- Needed: 40 a year, for the legs of an underwater robot.
- The yoke carries a leg's lower half and swings it from 0 to 90° about a two-shaft servo.
- Datum: the swing axis, along y, at the servo's middle; z up.
- Output discs, 19 mm across, face outward at y = ±24. Each has four M2.5 threads on a 14 mm circle, at 0, 90, 180 and 270°.
- The servo stands still inside the yoke. So do its side guards, but they run on past the legs to y = ±33. Between the discs they reach 16.2 mm from the axis on the side it sweeps. There the legs and their screw heads pass through slots in the guard, clear from y = ±23 to ±29 and up to 11 mm above the axis. The other guard stands 11.1 mm from the axis beside the legs.
- Below hangs a bracket with two M3 threads at y = ±12, screwed from above with heads 1.65 mm high.
- Torque: 1.02 N m at full thrust, 5.0 N m at stall, through the driven disc.
- Salt water.

Held at both discs, the leg does not load the servo shaft as a cantilever. That makes the yoke a U with its legs 48 mm apart inside. It is laser cut from 2 mm quarter-hard 316 stainless steel, folded twice and painted. The blank lies along the sheet's rolling direction, so that both folds run across the grain and take their 2 mm inner radius without cracks.

The web's inner face lies 19 mm below the axis. With the screw heads, 17.35 mm remain, which passes the guards by 1.1 mm.

The legs are 20 mm wide and rounded about the axis, so they cover the 19 mm discs and nothing sticks out in the swing. If the driven leg alone takes the stall torque, the stress across its full width, below the screws, is 5,000 / (2 x 20² / 6) = 38 MPa, far below yield. Each of its four screws then carries 5.0 / (4 x 0.007) = 179 N.

The web decides the material. Past the fold the same torque twists it, with 3 x 5,000 / (20 x 2²) = 188 MPa in shear. Aluminium 5052-H32 would do for full thrust, which asks only 38 MPa, but it yields at about 110 MPa, and a stall would bend it for good. The quarter-hard steel yields at about 300 MPa in shear. The paint keeps it from corroding the aluminium discs and bracket.

In steel the yoke weighs 3.86 cm³ x 8.0 = 31 g, 21 g more than in aluminium. The designer of the robot's trim is asked to take off as much for each yoke.

Each leg has four 2.7 mm screw holes, a 6 mm eye in its centre and two spare 2 mm holes. The web has two 3.4 mm holes for the bracket.

The model, in build123d:

```python
"""Yoke."""

import math
from build123d import *

CLEAR_M3 = 3.4
SPARE_HOLE = 2
SWING_SPAN = 48
HORN_PCD = 14
SHEET_T, BEND_R = 2, 2  # quarter-hard 316 stainless steel, painted; aluminium would yield in the web at a stall
YOKE_W, YOKE_DROP, YOKE_BOLTS, YOKE_EYE_D = 20, 19, 24, 6
FRONT = Plane.XZ


def polar(r, angle):
    return r * math.cos(math.radians(angle)), r * math.sin(math.radians(angle))


def circle_of(r, count, first=0):
    return [polar(r, first + 360 * k / count) for k in range(count)]


def both(points):
    return [(s * x, y) for x, y in points for s in (1, -1)]


def holes(plane, points, d, depth):
    """Cuts round holes into the part being built, from the plane inward."""
    with BuildSketch(plane) as sketch:
        with Locations(*points):
            Circle(d / 2)
    extrude(sketch.sketch, amount=depth, dir=-plane.z_dir, mode=Mode.SUBTRACT)


def u_section(left, right, web, sign):
    """Sheet bent to a U between two outer faces; its web's outer face lies at web and its long legs point to sign."""
    with BuildSketch() as section:
        for inset, mode in ((0, Mode.ADD), (SHEET_T, Mode.SUBTRACT)):
            with Locations(((left + right) / 2, web + sign * 50)):
                RectangleRounded(right - left - 2 * inset, 100 - 2 * inset, BEND_R + SHEET_T - inset, mode=mode)
    return section.sketch


def yoke_leg():
    """One leg of the yoke, with its origin on the swing axis."""
    with BuildSketch() as leg:
        Circle(YOKE_W / 2)
        Rectangle(YOKE_W, YOKE_DROP + SHEET_T, align=(Align.CENTER, Align.MAX))
        Circle(YOKE_EYE_D / 2, mode=Mode.SUBTRACT)
        with Locations(*circle_of(HORN_PCD / 2, 4)):
            Circle(1.35, mode=Mode.SUBTRACT)
        with Locations(*both([polar(HORN_PCD / 2, -45)])):
            Circle(SPARE_HOLE / 2, mode=Mode.SUBTRACT)
    return leg.sketch


outer = SWING_SPAN / 2 + SHEET_T
with BuildPart() as yoke:
    extrude(Plane.YZ * u_section(-outer, outer, -YOKE_DROP - SHEET_T, 1), amount=YOKE_W, both=True)
    extrude(FRONT * yoke_leg(), amount=2 * outer, both=True, mode=Mode.INTERSECT)
    holes(Plane.XY.offset(-YOKE_DROP), [(0, s * YOKE_BOLTS / 2) for s in (1, -1)], CLEAR_M3, SHEET_T)

result = yoke.part
```
